- Keeps dust and splashes out of a motor's terminal box, IP54; the lid comes off for wiring and goes back on.
- The box's rim is 222 x 242 outside with corners of radius 4, and 212 x 232 inside.
- In each corner, at (±103, ±113.5) from the middle, a 20 mm boss carries a metal stop 10 across and 2.8 high with the lid's screw in it. The flat lid must come down on all four stops.
- Oily factory air, warm from the motor.
- 300 a year.

The stops fix the squeezed thickness at 2.8 mm. Closed-cell nitrile (NBR) foam 4 mm thick is then squeezed by 30%: enough to seal against a flat lid with four screws, and little enough for the lid to reach the stops. Nitrile stands the oil in the air, which would swell EPDM.

A 5 mm rim is a narrow seat for foam, and the foam seals on no more than that. It also laps 3 mm over the inside edge and is 8 mm wide along the walls. The lap isn't squeezed and adds nothing to the seal, but it makes the ring less floppy to lay, and keeps the rim covered if the foam lies a little too far out.

Water can follow a screw through the lid, so the screws belong outside the seal. The corners are notched round the stops with 0.3 mm of clearance, and the foam passes inboard of them over the bosses, still 7.7 mm wide, of which 4.7 mm lies on the boss and seals. That also keeps foam off the stops.

It is one flat ring, cut from sheet with a steel-rule die, and has no joints to leak.

The part in OpenSCAD (millimetres):

```openscad
// Lid gasket.

$fn = 96;

BOX_W = 222;
BOX_L = 242;
BOX_R = 4;
BOX_WALL = 5;
BOX_INNER_R = 9;
LID_SCREWS = [206, 227];
LID_BOSS_D = 20;
LID_STOP = [10, 2.8];  // the lid seats on four bare stops, outside its gasket
LID_GASKET_T = 4;
LID_GASKET_LAP = 3;

function corners_of(width, length) =
    [for (c = [[1, 1], [-1, 1], [-1, -1], [1, -1]]) [c[0] * width / 2, c[1] * length / 2]];

LID_HOLES = corners_of(LID_SCREWS[0], LID_SCREWS[1]);

notch = LID_STOP[0] / 2 + 0.3;

module rounded_rectangle(width, length, r) {
    offset(r = r)
        square([width - 2 * r, length - 2 * r], center = true);
}

function arc(centre, r, from, to, steps = 24) =
    [for (i = [0:steps]) let (a = from + (to - from) * i / steps) centre + r * [cos(a), sin(a)]];

// The opening in the box's rim, with a boss in each corner, drawn in by inset.
module box_mouth(inset = 0) {
    width = BOX_W - 2 * BOX_WALL;
    length = BOX_L - 2 * BOX_WALL;
    boss = LID_HOLES[0];
    reach = LID_BOSS_D / 2 + BOX_INNER_R;

    // fillets between the boss and the side wall, and the boss and the end wall
    side_x = width / 2 - BOX_INNER_R;
    end_y = length / 2 - BOX_INNER_R;
    side = [side_x, boss[1] - sqrt(pow(reach, 2) - pow(boss[0] - side_x, 2))];
    end = [boss[0] - sqrt(pow(reach, 2) - pow(boss[1] - end_y, 2)), end_y];
    side_a = atan2(boss[1] - side[1], boss[0] - side[0]);
    end_a = atan2(boss[1] - end[1], boss[0] - end[0]);

    boss_arc = arc(boss, LID_BOSS_D / 2 + inset, 180 + side_a, 180 + end_a);
    corner = concat(
        arc(side, BOX_INNER_R - inset, 0, side_a),
        [for (i = [1:len(boss_arc) - 2]) boss_arc[i]],
        arc(end, BOX_INNER_R - inset, end_a, 90)
    );
    last = len(corner) - 1;

    polygon([
        for (s = [[1, 1], [-1, 1], [-1, -1], [1, -1]])
            for (i = [0:last])
                let (p = corner[s[0] * s[1] > 0 ? i : last - i])
                    [s[0] * p[0], s[1] * p[1]]
    ]);
}

linear_extrude(height = LID_GASKET_T)
    difference() {
        rounded_rectangle(BOX_W, BOX_L, BOX_R);
        box_mouth(LID_GASKET_LAP);
        for (p = corners_of(LID_SCREWS[0] + 4 * notch, LID_SCREWS[1] + 4 * notch))
            translate(p)
                rounded_rectangle(6 * notch, 6 * notch, notch);
    }
```
